- Seats a drone motor on the end of a 16 mm arm tube. An equal plate on the tube's other side closes the clamp.
- Datum: the motor axis, X along the tube.
- Motor: M3 screws from below on 16, 19 or 25 mm circles; foot up to 35 mm across; shaft end up to 7 mm across.
- Clamp blocks: four M2.5 screws at (±19, ±11), with cap heads 4.5 mm across on the motor side. The blocks hold the plate's inner face 11 mm from the tube's axis.
- Thrust 16 N away from the tube, torque 0.5 N m.
- Outdoors, with constant vibration.
- 24,000 a year; low mass at the arm's end matters.

Three hole circles call for slots. I set four diagonally, 3.2 mm wide, with screw centres from 7.5 to 13.5 mm radius. That covers the 8, 9.5 and 12.5 mm radii needed. On the diagonals, the screw heads sit beside the tube's crown: at the smallest circle an M3 cap head still has about 3.5 mm of height.

The plate is 46 x 31 mm, routed from 2 mm FR4. An 8 mm hole clears the shaft end. The clamp screw heads leave a 39 mm circle, enough for a 35 mm foot.

As a beam over the 38 mm between clamps, 16 N gives 152 N mm. At the centre hole 23 mm of width remains, a section modulus of 15.3 mm³, so the stress is 10 MPa.

The pattern is symmetric, so the same plate serves on either side of the tube. The motor must be screwed on before the mount is clamped.

The model, in FreeCAD:

```python
"""Motor plate."""

import FreeCAD as App
import Part
from FreeCAD import Vector

PLATE_T = 2
M25_HOLE, M3_HOLE = 2.7, 3.2
MOTOR_PLATE_L, MOTOR_PLATE_W, MOTOR_PLATE_R = 46, 31, 4
MOTOR_BORE = 8
MOTOR_SLOT_FROM, MOTOR_SLOT_TO = 7.5, 13.5
CLAMP_PITCH = (38, 22)
QUADRANTS = [(1, 1), (-1, 1), (-1, -1), (1, -1)]


def four(x, y):
    """A point and its mirror images in X and Y."""
    return [(sx * x, sy * y) for sx, sy in QUADRANTS]


CLAMP_HOLES = four(CLAMP_PITCH[0] / 2, CLAMP_PITCH[1] / 2)


def radial_slot(start, end, width, height):
    """A round-ended slot along +X, from centre to centre of its ends."""
    r = width / 2
    edges = [
        Part.LineSegment(Vector(start, -r, 0), Vector(end, -r, 0)).toShape(),
        Part.Arc(Vector(end, -r, 0), Vector(end + r, 0, 0), Vector(end, r, 0)).toShape(),
        Part.LineSegment(Vector(end, r, 0), Vector(start, r, 0)).toShape(),
        Part.Arc(Vector(start, r, 0), Vector(start - r, 0, 0), Vector(start, -r, 0)).toShape(),
    ]
    return Part.Face(Part.Wire(edges)).extrude(Vector(0, 0, height))


plate = Part.makeBox(MOTOR_PLATE_L, MOTOR_PLATE_W, PLATE_T,
                     Vector(-MOTOR_PLATE_L / 2, -MOTOR_PLATE_W / 2, 0))
corners = [e for e in plate.Edges if e.BoundBox.ZLength > PLATE_T / 2]
plate = plate.makeFillet(MOTOR_PLATE_R, corners)

cutters = [Part.makeCylinder(MOTOR_BORE / 2, PLATE_T)]
slot = radial_slot(MOTOR_SLOT_FROM, MOTOR_SLOT_TO, M3_HOLE, PLATE_T)
for angle in (45, 135, 225, 315):
    cutters.append(slot.rotated(Vector(0, 0, 0), Vector(0, 0, 1), angle))
for x, y in CLAMP_HOLES:
    cutters.append(Part.makeCylinder(M25_HOLE / 2, PLATE_T, Vector(x, y, 0)))

result = plate.cut(cutters)
Part.show(result)
```
